- This short wing section carries one of a drone's two tail booms. It spans X −357 to X −433, with the boom over X −395.
- Datum: S mm behind the nose, X from the centreline, Z above ground.
- Wing section: chord about S 715 to 1085, 46 thick; both ends are glued to neighbours.
- The boom's fairing sits on top. It is held by M4 screws from below at S 905, seat at Z 375, and S 1010, seat at Z 359; each seat takes an 11 mm round end.
- The tail's load of 55 N, up or down, acts at S 1712.
- A 38 mm tube slides through at S 836, Z 352.5; a 15.9 mm one at S 965, Z 348 ends at X −430.
- A 4 mm lead comes along the span and must rise into the fairing at X −382, S 934. Other leads run on outboard at S 868 and 886, Z 351, and ahead of the large tube.
- Outdoors, −20 to +40 °C; 40 a year.

The tail's lever is long and the two seats are close. At the rear one, 55 N × (1712 − 905) / 105 = 423 N, and it can pull or push. Skin alone would tear, so two pillars of 11 mm go right through the wing, from the lower skin to the seats. A rib of 1.6 mm, twice the others, runs through both and spreads their load into the section.

The screws enter from below. Each pillar is bored 8.4 mm up to 4 mm under its seat, for the head and the driver. The ring that remains has 39.6 mm², so the pull gives 10.7 MPa.

The middle rib has a slot and a window for the leads that run on outboard, and an opening of 10 × 30 mm in the upper skin lets the tail's lead rise beside the pillars.

I make it in sintered PA12 with 0.8 mm skins, built along the span. The tubes run in collars without glue, so that the nylon can shrink along them.

CAD program (CadQuery, mm):

```python
"""Boom band left."""

import math
import cadquery as cq

SKIN = 0.8
RIB = 0.8
BOOM_RIB = 1.6
PLAY, SLIDE = 0.2, 0.4  # on the diameter, round the 38 mm tube and round the 15.9 mm one, both unglued here
CLEAR = {4: 4.5}  # clearance holes for metric screws
WING = [(218, 708, 1085), (1350, 752, 1085)]
THICKNESS, CAMBER, INCIDENCE, TRAILING_Z, TRAILING_EDGE = 0.125, 0.025, 2, 336, 1.2
BAND = (357, 433)
REAR_JOINER = (965, 348, 15.9)  # station, z, d
TORQUE_TUBE = (836, 352.5, 38)
COLLAR = 8  # length of a rib's seat on a spar
TAIL_SIGNAL_WAY = (862, 892)
WAY_HEIGHT = 11
PLUG_Z = 351
TAIL_X = 395
PILLARS = [(905, 375), (1010, 359)]  # station and height of the fairing's seats
PILLAR = 11
TAIL_WAY_X = 13


def post(station, zs, d):
    return cq.Workplane("XY", origin=(TAIL_X, -station, zs[0])).circle(d / 2).extrude(zs[1] - zs[0])


def spar_rod(spar, offsets, grow=0):
    station, z, d = spar
    return cq.Workplane("YZ", origin=(offsets[0], -station, z)).circle((d + grow) / 2).extrude(offsets[1] - offsets[0])


def wing_foil(x):
    """Stations of the leading and trailing edge."""
    (x0, lead0, trailing), (x1, lead1, _) = WING
    return lead0 + (lead1 - lead0) * (x - x0) / (x1 - x0), trailing


def foil_heights(x, station):
    """Lower and upper surface of a NACA four-digit section."""
    leading, trailing = wing_foil(x)
    chord = trailing - leading
    u = max((station - leading) / chord, 0)
    half = 5 * THICKNESS * chord * (0.2969 * math.sqrt(u) - 0.126 * u - 0.3516 * u ** 2 + 0.2843 * u ** 3 - 0.1036 * u ** 4) + u * TRAILING_EDGE / 2
    mean = TRAILING_Z + (trailing - station) * math.tan(math.radians(INCIDENCE)) + 4 * CAMBER * chord * u * (1 - u)
    return mean - half, mean + half


def foil_section(x, wall=0):
    """The section, or what lies a wall inside it."""
    leading, end = wing_foil(x)
    if wall > 0:
        low, high = foil_heights(x, end)
        while high - low < 2 * wall + 0.8:
            end -= 0.1
            low, high = foil_heights(x, end)

    def outline(t):
        station = leading + (end - leading) * (1 - math.cos(t * math.pi / 2))
        return cq.Vector(station, foil_heights(x, station)[1 if t > 0 else 0])

    points = []
    for k in range(-16, 17):
        here = outline(k / 16)
        along = (outline(min(k / 16 + 0.002, 1)) - outline(max(k / 16 - 0.002, -1))).normalized()
        points.append(cq.Vector(x, -(here.x + wall * along.y), here.y - wall * along.x))
    return cq.Wire.assembleEdges([
        cq.Edge.makeSpline(points, parameters=list(range(33))),
        cq.Edge.makeLine(points[-1], points[0]),
    ])


def wing(start, end, wall=0):
    """The wing between two offsets, or what lies a wall inside it."""
    return cq.Workplane(obj=cq.Solid.makeLoft([foil_section(start, wall), foil_section(end, wall)]))


def rib_window(x, stations):
    """A lightening hole that leaves a flange along each skin; cables pass through it."""
    (front_low, front_high), (rear_low, rear_high) = (foil_heights(x, station) for station in stations)
    flange = min(4.5, (rear_high - rear_low) / 4)
    front, rear = -stations[0], -stations[1]
    corners = [(front, front_low + flange), (rear, rear_low + flange), (rear, rear_high - flange), (front, front_high - flange)]
    radius = 0.35 * (min(front_high - front_low, rear_high - rear_low) - 2 * flange)
    window = cq.Sketch().polygon(corners + corners[:1]).vertices().fillet(radius)
    return cq.Workplane("YZ", origin=(x - 2, 0, 0)).placeSketch(window).extrude(4)


start, end = BAND
band = wing(start, end)

# bays between the ribs
band = band.cut(wing(start + RIB, TAIL_X - BOOM_RIB / 2, SKIN))
band = band.cut(wing(TAIL_X + BOOM_RIB / 2, end - RIB, SKIN))

for x in (start, TAIL_X, end):
    windows = [(wing_foil(x)[0] + 18, 814)]
    if x != TAIL_X:
        windows += [(858, 951), (980, 1016)]
    for stations in windows:
        band = band.cut(rib_window(x, stations))

# collars for the spars, and their ways, with a lead-in at each end
seats = [(start + 0.6, start + COLLAR), (TAIL_X - COLLAR / 2, TAIL_X + COLLAR / 2), (end - COLLAR, end - 0.6)]
for spar, play in ((TORQUE_TUBE, PLAY), (REAR_JOINER, SLIDE)):
    station, z, d = spar
    for seat in seats:
        band = band.union(spar_rod(spar, seat, play + 2 * RIB))
    band = band.cut(spar_rod(spar, (start - 1, end + 1), play))
    for x, way in ((start, 1), (end, -1)):
        lead_in = cq.Solid.makeCone(d / 2 + 0.7, d / 2, 0.7, cq.Vector(x, -station, z), cq.Vector(way, 0, 0))
        band = band.cut(cq.Workplane(obj=lead_in))

core = wing(start, end, SKIN / 2)
for station, top in PILLARS:
    pillar = post(station, (300, 400), PILLAR).intersect(core).union(post(station, (345, top), PILLAR))
    band = (
        band.union(pillar)
        .cut(post(station, (300, top - 4), 8.4))
        .cut(post(station, (300, top), CLEAR[4]))
    )

# from the wing up into the fairing
tail_cable_way = (
    cq.Workplane("XY", origin=(TAIL_X - TAIL_WAY_X, -934, 368))
    .box(10, 30, 20)
    .edges("|Z")
    .fillet(4.5)
)
cable_slot = (
    cq.Workplane("XY", origin=(TAIL_X, -sum(TAIL_SIGNAL_WAY) / 2, PLUG_Z - 0.5))
    .box(4, TAIL_SIGNAL_WAY[1] - TAIL_SIGNAL_WAY[0], WAY_HEIGHT)
    .edges("|X")
    .fillet(4)
)
right = band.cut(tail_cable_way).cut(cable_slot)

result = right.mirror("YZ")
```
